- One of two parallel links that keep a gripper's finger upright as it swings out 68°.
- Datum: the upper pivot, a fixed 4 mm pin in a slot of the body 20.4 mm wide.
- Lower pin: 4 mm, 88 mm away, to match the other link. It must not turn in this part.
- The finger's eye on that pin is 9 mm round and 11.7 mm wide. Its arm leaves on the outer side, at 31° to the link when shut and 99° when open. Below the pin the finger runs straight on from the link when shut, and leans to the inner side, at 112° to the link, when open.
- The other link's face comes within 6.8 mm of the line between the pins, on the outer side. Its two guards, 20 mm apart, cover both sides of this link when shut.
- A safety switch strip, 19 mm wide and 0.5 mm thick, is stuck on the inner side from 5 to 72 mm below the pivot. It needs a firm backing over its length.
- Load: up to 640 N of pull along the link.
- Workshop air; 3,000 a year.

The link only pulls, so its shape follows the finger and the switch. It is a bar 10 mm thick with round ends, milled from 6061-T6 and anodised. That leaves 1.8 mm to the other link. At 19.4 mm wide, it has a long bearing on the pivot, 0.5 mm of play each side in the body's slot and 0.3 mm to each guard.

The lower end is a fork with a 12 mm gap. On the outer side the gap starts 23 mm above the pin, because the finger's arm lies there when shut. On the inner side a 2.5 mm web closes it down to 9 mm above the pin, so the switch strip is backed to its end.

The pivot hole is 4.05 mm to run; the lower one is 4.03 mm, for bonding the pin. Beside that pin, 640 / (2 × 3.7 × 6) = 14 MPa.

The part in FreeCAD (millimetres):

```python
"""Inner link. A web shuts the inner side of its fork, and backs the safety switch."""

import FreeCAD as App
import Part
from FreeCAD import Vector

SLIP = 0.03
LINK = 88
LINK_WIDTH = 20
INNER_THICK = 10
FORK = 12
PIN = 4
INNER_FORK = (23 - LINK, -10 - LINK)
INNER_WEB, INNER_WEB_END = 2.5, 9 - LINK
Y = Vector(0, 1, 0)


def pin_holes(width, running=(), fixed=()):
    return [Part.makeCylinder((PIN + play) / 2, width + 1, Vector(x, width / 2 + 0.5, z), -Y)
            for places, play in ((running, 0.05), (fixed, SLIP)) for x, z in places]


def fork_gap(root, tip, back=25):
    """The gap between a link's cheeks, from its root to beyond its tip, and from the inner side as far as x = back."""
    gap = Part.makeBox(50, FORK, root - tip, Vector(back - 50, -FORK / 2, tip))
    root_edges = [e for e in gap.Edges
                  if abs(e.CenterOfMass.z - root) < 0.01 and abs(abs(e.CenterOfMass.y) - FORK / 2) < 0.01]
    return gap.makeFillet(3.5, root_edges)


def inner_link_holes():
    return pin_holes(LINK_WIDTH - 0.6, [(0, 0)], [(0, -LINK)])


def slot(width):
    """The link's outline, with round ends about both pins, as a solid centred on y = 0."""
    r, y = INNER_THICK / 2, -width / 2
    outline = Part.Wire([
        Part.LineSegment(Vector(r, y, -LINK), Vector(r, y, 0)).toShape(),
        Part.Arc(Vector(r, y, 0), Vector(0, y, r), Vector(-r, y, 0)).toShape(),
        Part.LineSegment(Vector(-r, y, 0), Vector(-r, y, -LINK)).toShape(),
        Part.Arc(Vector(-r, y, -LINK), Vector(0, y, -LINK - r), Vector(r, y, -LINK)).toShape(),
    ])
    return Part.Face(outline).extrude(Y * width)


link = slot(LINK_WIDTH - 0.6)
link = link.cut(fork_gap(INNER_WEB_END, INNER_FORK[1]))
link = link.cut(fork_gap(*INNER_FORK, INNER_THICK / 2 - INNER_WEB).rotated(Vector(0, 0, 0), Vector(0, 0, 1), 180))
for hole in inner_link_holes():
    link = link.cut(hole)

result = link.removeSplitter()
Part.show(result)
```
